This part closes both cylinders of an air-cooled compressor, holds its four valves and joins them to two pipes. 1,000 a year.

Datum: centre of the joint face, X along the cylinders, Z up.
- Block: M8 bolts at (±82.5, ±34) and (0, ±28.5); cylinders at X ±41, gasket open to 74 mm round each.
- Valves, 34.2 mm wide, at (±41, 24) for suction and (±41, -24) for discharge, on 0.5 mm gaskets at Z 13.5 and 9.5. Suction valves hang down to Z 1 with a 26 mm guard, which must not fall out. Upside-down discharge valves must not seat.
- M36 x 1.5 cages clamp them with 15 kN. Air passes the cages between Z 18 and 31.
- Caps seal on 43 x 36.3 mm gaskets at Z 44.5.
- Ports: 1/2-14 NPT at X 0, Z 23, front and back.
- 8 bar working, 16 bar proof, 200 °C, fan draught.
- Footprint within 210 x 120 mm.

Two air rooms must pass round the middle bolts, which stand in line with the ports. Drilled passages would cut into the bolt holes, so I cast the head in grey iron round two sand cores, then mill it from the base.

Each gallery is 40 mm wide with its roof at Z 32, above the cages' openings. It runs round a 17 mm column that carries the bolt hole. The 5 mm roof sees 1.6 × 40² / (2 × 5²) = 51 MPa at proof pressure.

Discharge throats are 24 mm, too narrow for a 26 mm guard. Suction wells are 30 mm wide and stop at Z 2, where a 24 mm throat holds a loose guard back. That leaves a thin lip over the head gasket's edge.

Pockets are 34.5 mm wide, with funnels that lead the valves in. The long outside walls are about 5 mm, drafted 1°. Cross ribs and long fins, 4 mm at the top, give the draught more surface.

CAD program (build123d, mm):

```python
"""Head."""

from math import radians, sqrt, tan
from build123d import *

LENGTH, WIDTH, SIDE_L, END_W, FLANGE_T, CORNER_R = 186, 109, 140, 78, 6.5, 10
CHEST_L, CHEST_W, DECK_Z = 138, 99, 37
RIB_T, RIB_Z, RIB_PITCH, RIB_R = 4, 42, 16.7, 6
FIN_L, FIN_PITCH, FIN_R = 175, 18, 18
DRAFT, ROOT_R, EDGE_R = 1, 3, 1.5
VALVE_X, VALVE_Y, BOSS_D, BOSS_Z = 41, 24, 48.5, 44.5
BOLT_D, END_BOLT_X, END_BOLT_Y, MID_BOLT_Y = 9, 82.5, 34, 28.5
BOLT_BOSS_D, BOLT_BOSS_Z = 21, 43
PORT_Z, BARREL_D = 23, 37
PORT_D = 20.8
PORT_DRILL, PORT_WALL_Y, PORT_THREAD_Y, PORT_FLOOR_Y = 18.25, 40.5, 36.5, 36  # 23/32 in flat-ended drill, as a point would break into the bolt hole, 3 mm beyond the floor; the wall takes all 13.6 of the pipe's make-up
GALLERY_W, GALLERY_FLOOR, GALLERY_ROOF, COLUMN_D, PORT_BOSS_W = 40, 12, 32, 17, 60
POCKET_D, POCKET_DEPTH, FUNNEL_D, FUNNEL_H, RAMP_FROM, RAMP_TO = 34.5, 4, 39, 1.5, 12, 20
SUCTION_LEDGE, DISCHARGE_LEDGE = 13.5, 9.5
THROAT_D, WELL_D, WELL_Z = 24, 30, 2
THREAD_D = 36
MOUTH_D = 37
SUCTION = [(-VALVE_X, VALVE_Y), (VALVE_X, VALVE_Y)]
DISCHARGE = [(-VALVE_X, -VALVE_Y), (VALVE_X, -VALVE_Y)]
MID_BOLTS = [(0, -MID_BOLT_Y), (0, MID_BOLT_Y)]
QUARTERS = [(1, 1), (-1, 1), (-1, -1), (1, -1)]
END_BOLTS = [(i * END_BOLT_X, j * END_BOLT_Y) for i, j in QUARTERS]
UP = (Align.CENTER, Align.CENTER, Align.MIN)
DOWN = (Align.CENTER, Align.CENTER, Align.MAX)
CUT = Mode.SUBTRACT


def head_envelope():
    """The outline in which flange, ribs and fins end."""
    with BuildPart() as envelope:
        with BuildSketch() as plan:
            Polygon(*[(i * x / 2, j * y / 2) for i, j in QUARTERS for x, y in [(LENGTH, END_W), (SIDE_L, WIDTH)][::i * j]])
            fillet(plan.vertices(), CORNER_R)
        extrude(amount=RIB_Z)
        draft(envelope.faces().filter_by(Plane.XY, reverse=True), Plane.XY, DRAFT)
        fillet(envelope.edges().group_by(Axis.Z)[-1], RIB_R)
        with BuildSketch(Plane.XZ):
            RectangleRounded(FIN_L + 2, 2 * RIB_Z, FIN_R)
            Rectangle(2 * LENGTH, RIB_Z)
        extrude(amount=WIDTH, both=True, mode=Mode.INTERSECT)
    return envelope.part


def head_casting():
    """The head's outside, without holes: one quarter, mirrored."""
    envelope = head_envelope()
    quarter = Box(LENGTH / 2 + 10, WIDTH / 2 + 5, 2 * BOSS_Z, align=Align.MIN)
    foot = RIB_T + 2 * RIB_Z * tan(radians(DRAFT))
    with BuildPart() as chest:
        Box(CHEST_L, CHEST_W, DECK_Z, align=UP)
        draft(chest.faces().filter_by(Plane.XY, reverse=True), Plane.XY, DRAFT)
        fillet(chest.edges().group_by(Axis.Z)[-1], ROOT_R)
    with BuildPart() as valve_bosses:
        with BuildSketch(Plane.XY.offset(PORT_Z)) as plan:
            with Locations(SUCTION[1], DISCHARGE[1]):
                Circle(BOSS_D / 2)
            fillet(plan.vertices().filter_by_position(Axis.Y, -1, 1), ROOT_R + 1)
        extrude(amount=BOSS_Z - PORT_Z)
        draft(valve_bosses.faces().filter_by(Plane.XY, reverse=True), Plane.XY.offset(PORT_Z), 2 * DRAFT)
        add(chest)
        fillet(valve_bosses.edges(Select.NEW), ROOT_R)
    with BuildPart() as port_boss:
        with BuildSketch(Plane.XZ.offset(-MID_BOLT_Y)), Locations((0, PORT_Z)):
            Circle(BARREL_D / 2)
        extrude(amount=-WIDTH / 2)
        split(bisect_by=Plane((0, WIDTH / 2, 0), z_dir=(0, -1, -tan(radians(DRAFT)))))
        fillet(port_boss.faces().sort_by(Axis.Y)[-1].edges(), EDGE_R - 0.5)
        fillet(port_boss.faces().sort_by(Axis.Y)[0].edges(), RIB_R)
        split(bisect_by=Plane.XY.offset(DECK_Z - 2))
    with BuildPart() as head:
        add(chest)
        Box(2 * LENGTH, 2 * WIDTH, FLANGE_T, align=UP)
        Box(2 * RIB_PITCH, 2 * WIDTH, DECK_Z, align=UP)  # port pad
        with BuildSketch(), Locations((0, 0), (0, FIN_PITCH)):
            SlotOverall(FIN_L, foot)
        extrude(amount=BOSS_Z, taper=DRAFT)
        with BuildSketch(), Locations([(k * RIB_PITCH, FIN_PITCH) for k in range(1, 5)]):
            Rectangle(foot, WIDTH / 2, align=(Align.CENTER, Align.MIN))
        extrude(amount=BOSS_Z, taper=DRAFT)
        add(quarter, mode=Mode.INTERSECT)
        fillet(head.edges().filter_by(lambda edge: edge.is_interior), ROOT_R)
        add(envelope, mode=Mode.INTERSECT)
        fillet(head.edges(Select.NEW).filter_by(lambda edge: min(edge @ 0.5) > 0.01), EDGE_R)
        add(port_boss.part & quarter)
        fillet(head.edges(Select.NEW).filter_by(lambda edge: (edge @ 0.5).X > 0.01 and (edge @ 0.5).Z > DECK_Z - 0.1), 2)
        add(valve_bosses.part & quarter)
        mirror(about=Plane.XZ)  # the outlet side, like the inlet side
        mirror(about=Plane.YZ)  # the far end, like the near one
        with Locations((0, 0, BOLT_BOSS_Z)), Locations(MID_BOLTS):
            Cone(BOLT_BOSS_D / 2 + 1, BOLT_BOSS_D / 2, BOLT_BOSS_Z - GALLERY_ROOF, align=DOWN)
    return head.part


def gallery(ledge):
    """The cored room that joins two pockets to their port, round the bolt's column; funnels lead the valves in"""
    mouth, nose_y = ledge + POCKET_DEPTH, PORT_WALL_Y - ROOT_R
    nose_x = sqrt((COLUMN_D / 2 + ROOT_R) ** 2 - (nose_y - MID_BOLT_Y) ** 2)
    with BuildPart() as room:
        with BuildSketch(Plane.XY.offset(GALLERY_FLOOR)) as plan:
            with Locations((0, VALVE_Y)):
                SlotCenterToCenter(2 * VALVE_X, GALLERY_W)
            with Locations((0, PORT_WALL_Y + 5)):  # the port's inner boss
                Trapezoid(PORT_BOSS_W, 10, 30, rotation=180, mode=CUT)
            fillet(plan.vertices().filter_by_position(Axis.X, -PORT_D, PORT_D), RIB_R)
            with Locations((0, MID_BOLT_Y)):
                Circle(COLUMN_D / 2, mode=CUT)
            # a web from boss to column spares thin sand; the port's drill takes it out
            Polygon((0, MID_BOLT_Y), (nose_x, nose_y), (nose_x, WIDTH / 2), (-nose_x, WIDTH / 2), (-nose_x, nose_y), align=None, mode=CUT)
            with Locations((nose_x, nose_y), (-nose_x, nose_y)):
                Circle(ROOT_R)
        extrude(amount=GALLERY_ROOF - GALLERY_FLOOR)
        draft(room.faces().filter_by(Plane.XY, reverse=True), Plane.XY.offset(GALLERY_ROOF), -DRAFT)
        with BuildSketch(Plane.XZ) as ramps:  # the floor rises from the port to the pockets' mouths
            Polygon((0, GALLERY_FLOOR), (RAMP_FROM, GALLERY_FLOOR), (RAMP_TO, mouth), (CHEST_L / 2, mouth), (CHEST_L / 2, 0), (0, 0), align=None)
            fillet(ramps.vertices().filter_by_position(Axis.X, 1, VALVE_X), RIB_R)
            mirror(about=Plane.YZ)
        extrude(amount=WIDTH, both=True, mode=CUT)
        fillet(room.faces().filter_by(lambda face: abs(face.normal_at().Z) < 0.1).edges().filter_by(lambda edge: abs((edge % 0.5).Z) < 0.9), 2.5)
        with Locations((0, 0, mouth - FUNNEL_H)), Locations(SUCTION):
            Cone(POCKET_D / 2, FUNNEL_D / 2, FUNNEL_H + 1, align=UP)
    return room.part


casting, rooms = head_casting(), [gallery(SUCTION_LEDGE), Rot(Z=180) * gallery(DISCHARGE_LEDGE)]
with BuildPart() as head:
    add(casting)
    add(rooms, mode=CUT)
    with Locations(Pos(Z=BOSS_Z)):
        with Locations(SUCTION):
            CounterBoreHole(WELL_D / 2, POCKET_D / 2, BOSS_Z - SUCTION_LEDGE, BOSS_Z - WELL_Z)
        with Locations(DISCHARGE):
            Hole(POCKET_D / 2, BOSS_Z - DISCHARGE_LEDGE)
        with Locations(SUCTION + DISCHARGE):
            Hole(THROAT_D / 2)
            CounterSinkHole(THREAD_D / 2, MOUTH_D / 2, BOSS_Z - PORT_Z, 90)
    with Locations(END_BOLTS + MID_BOLTS):
        Hole(BOLT_D / 2)
    with Locations([Plane((0, side * WIDTH / 2, PORT_Z), z_dir=(0, side, 0)) for side in (-1, 1)]):
        CounterBoreHole(PORT_DRILL / 2, PORT_D / 2, WIDTH / 2 - PORT_THREAD_Y, WIDTH / 2 - PORT_FLOOR_Y)

result = head.part
```
